A switchgear truck of about 130 kg is racked 200 mm by a hand-cranked screw. This nut is fixed to the truck and takes it along. Sizes are from the screw's axis.

- Steel screw: trapezoidal, left-hand, 20 mm diameter, 5 mm pitch, two starts.
- The nut sits behind the truck's 3 mm front wall. The wall has a 22 mm hole for the screw and four 5.5 mm holes, 16 mm to each side and 10 mm above and below.
- It is put in through a window 47 mm wide and 38 mm long, then slid forward under a cover 15.5 mm above the axis. The floor is 18.5 mm below.
- Load along the screw: 1.5 kN in use, 6.7 kN if the crank is forced, in both directions.
- At the end of travel a 24 mm stop ring on the screw strikes its rear face.
- 800 a year.

The nut slides under load on a steel screw with little care, so it is bronze CuSn12. It is milled from bar, then bored and threaded.

Its length of 36 mm passes the 38 mm window and holds 7.2 thread pitches. With 2.5 mm of flank overlap that gives π x 17.5 x 2.5 x 7.2 = 990 mm², so the pressure is 1.5 MPa in use and 6.8 MPa when forced. The thread has 0.25 mm of radial clearance at crest and root.

The block is 45 mm wide, 1 mm clear of the window on each side, and 30 mm high, 0.5 mm under the cover. Racking in pulls the nut away from the wall, so four M5 screws carry the load: 6.7 kN / (4 x 14.2 mm²) = 118 MPa. Their holes are 12 mm deep and lie 6 mm clear of the main thread. The flat rear face takes the stop ring.

The model, in build123d:

```python
"""Lead nut."""

import math
from build123d import *

def arm(centre, length, angle):
    return centre[0] + length * math.cos(math.radians(angle)), centre[1] + length * math.sin(math.radians(angle))


O = (0, 0)
SIDES = (-1, 1)
RIGHT = (1, 0, 0)
BACK = (0, 1, 0)
UP = (0, 0, 1)
SCREW_D, SCREW_PITCH, SCREW_STARTS = 20, 5, 2  # 20 turns from test to service
SCREW_ROOT_D = 14.5
NUT_LENGTH = 36
NUT_SCREWS = [(x, z) for x in (-16, 16) for z in (-10, 10)]


def corner(before, here, after):
    """Start, middle and end of the arc that rounds a corner (u, v, radius)."""
    a, b, c = (Vector(*p[:2]) for p in (before, here, after))
    back, on = (a - b).normalized(), (c - b).normalized()
    half = math.radians(back.get_angle(on)) / 2
    reach = here[2] / math.tan(half)
    return [b + back * reach, b + (back + on).normalized() * (here[2] / math.sin(half) - here[2]), b + on * reach]


def outline(*points):
    """A closed outline; a third number rounds that corner."""
    corners = [corner(points[k - 1], p, points[(k + 1) % len(points)]) if len(p) > 2 and p[2] else [Vector(*p[:2])] for k, p in enumerate(points)]
    with BuildSketch() as sketch:
        with BuildLine():
            for here, following in zip(corners, corners[1:] + corners[:1]):
                if len(here) == 3:
                    ThreePointArc(*here)
                if (following[0] - here[-1]).length > 1e-6:
                    Line(here[-1], following[0])
        make_face()
    return sketch.sketch


def rect(u0, u1, v0, v1, r=0):
    return outline((u0, v0, r), (u1, v0, r), (u1, v1, r), (u0, v1, r))


def window(centre, wide, high, r=0):
    return rect(centre[0] - wide / 2, centre[0] + wide / 2, centre[1] - high / 2, centre[1] + high / 2, r)


SKETCH_PLANES = {"X": (Plane.YZ, RIGHT), "Y": (Plane.XZ, BACK), "Z": (Plane.XY, UP)}


def pad(axis, sketch, start, end, mode=Mode.ADD):
    plane, way = SKETCH_PLANES[axis]
    extrude(Pos(Vector(way) * min(start, end)) * (plane * sketch), abs(end - start), dir=way, mode=mode)


def boss(axis, d, start, end, spots=(O,), mode=Mode.ADD):
    with BuildSketch() as circles:
        with Locations(*spots):
            Circle(d / 2)
    pad(axis, circles.sketch, start, end, mode)


def drill(axis, d, start, end, spots=(O,)):
    boss(axis, d, start, end, spots, Mode.SUBTRACT)


def trapezoid_thread(crest, root, play, start, end):
    """ISO 2904, Tr 20 x 10 (P5) LH, along y over a whole number of pitches."""
    lead, radii = SCREW_PITCH * SCREW_STARTS, [root + (crest - root) * k / 4 for k in range(5)]

    def flank(r):
        return 360 / lead * (SCREW_PITCH / 4 + play - (r - SCREW_D / 2 + SCREW_PITCH / 4) * math.tan(math.radians(15)))

    with BuildSketch(Plane.XZ) as section:
        with BuildLine():
            for middle in (0, 180):
                CenterArc(O, crest, middle - flank(crest), 2 * flank(crest))
                CenterArc(O, root, middle + flank(root), 180 - 2 * flank(root))
                for s in SIDES:
                    Spline(*(arm(O, r, middle + s * flank(r)) for r in radii))
        make_face()
    half_turn = Solid.extrude_linear_with_rotation(section.sketch.face(), (0, 0, 0), (0, SCREW_PITCH, 0), -180)
    turns = [Pos(0, y, 0) * half_turn for y in range(start, end, SCREW_PITCH)]
    return turns[0].fuse(*turns[1:], glue=True)


with BuildPart() as block:
    pad("Y", window(O, 45, 30), 0, NUT_LENGTH)
    add(trapezoid_thread(SCREW_D / 2 + 0.25, SCREW_ROOT_D / 2 + 0.25, 0, -4, NUT_LENGTH + SCREW_PITCH), mode=Mode.SUBTRACT)
    drill("Y", 5, 0, 12, NUT_SCREWS)

result = block.part
```
